Please design the holder for a bumper switch. Each robot has four, so 200 a year.

Take the axis of a 16 mm pillar as the datum, with x pointing outward from the robot. The pillar's flat top has an M6 thread, and the holder sits on it; at two of the four, a 5 mm plate lies in between, which carries the rear casters and is clamped by the same screw. The switch is 16.5 x 28 x 10 mm and lies flat on the holder. Its two 3.2 mm holes belong at (14.5, -33) and (25, -11), and M3 x 14 screws go in from above. Its lever reaches out to a paddle on the bumper, 42 mm from the pillar's axis, which can come in by 10 mm.

The switch must trip within the first 2 mm of the bumper's travel. From robot to robot the paddle's rest position varies by up to 1.5 mm either way along x, and the fitter must be able to make up for that. Apart from the screw's clamp, the forces are only those of a leaf lever. Indoors, low over a mopped floor.

The variation of 1.5 mm is nearly the whole trip distance, so a fixed hole would leave some switches late or always pressed. The M6 hole is therefore a slot, 6.6 mm wide with 3 mm between its end centres. The fitter slides the plate up to the paddle and tightens one screw. Where that screw also clamps the 5 mm plate, the holder acts as its washer: at 5 N m an M6 screw pulls with about 4.2 kN, on 32 mm² beside the slot. That is 130 MPa, about half the yield strength of 6061-T6.

The rest is a small flat plate of 3 mm aluminium 6061-T6, laser-cut and tapped; it needs no coating indoors. It narrows from the switch to a pad 18 mm wide around the pillar, with corners rounded to 3 mm. Its outer edge is 30 mm from the pillar's axis, so 12 mm stay free in front of it for the lever and the paddle.

The switch screws into M3 threads in the plate itself. At 0.5 mm pitch, 3 mm gives six turns, enough for a switch that weighs a few grams. An M3 x 14 screw through the 10 mm switch uses them all.

The model, in CadQuery:

```python
"""Switch plate. The pillar's axis stands at x = 176, y = 0, and the plate's underside is z = 0."""

import cadquery as cq

CLEAR = {3: 3.4, 4: 4.5, 5: 5.5, 6: 6.6}
STOP_POST_R = 176
SWITCH_R = 204
SWITCH_Y = -22
SWITCH_SETTING = 1.5
SWITCH_HOLES = [(SWITCH_R - 13.5, SWITCH_Y - 11), (SWITCH_R - 3, SWITCH_Y + 11)]
DECK_T = 3

outline = [
    (STOP_POST_R - 9, -9),
    (SWITCH_R - 18, SWITCH_Y - 16),
    (SWITCH_R + 2, SWITCH_Y - 16),
    (SWITCH_R + 2, SWITCH_Y + 16),
    (STOP_POST_R + 9, 9),
    (STOP_POST_R - 9, 9),
]

result = (
    cq.Workplane("XY")
    .polyline(outline)
    .close()
    .extrude(DECK_T)
    .edges("|Z")
    .fillet(3)
    .faces(">Z")
    .workplane(origin=(0, 0, 0))
    .pushPoints([(STOP_POST_R, 0)])
    .slot2D(2 * SWITCH_SETTING + CLEAR[6], CLEAR[6])  # sets the switch to trip in the first 2 mm of the bumper's float
    .cutThruAll()
    .pushPoints(SWITCH_HOLES)
    .hole(3)
)
```
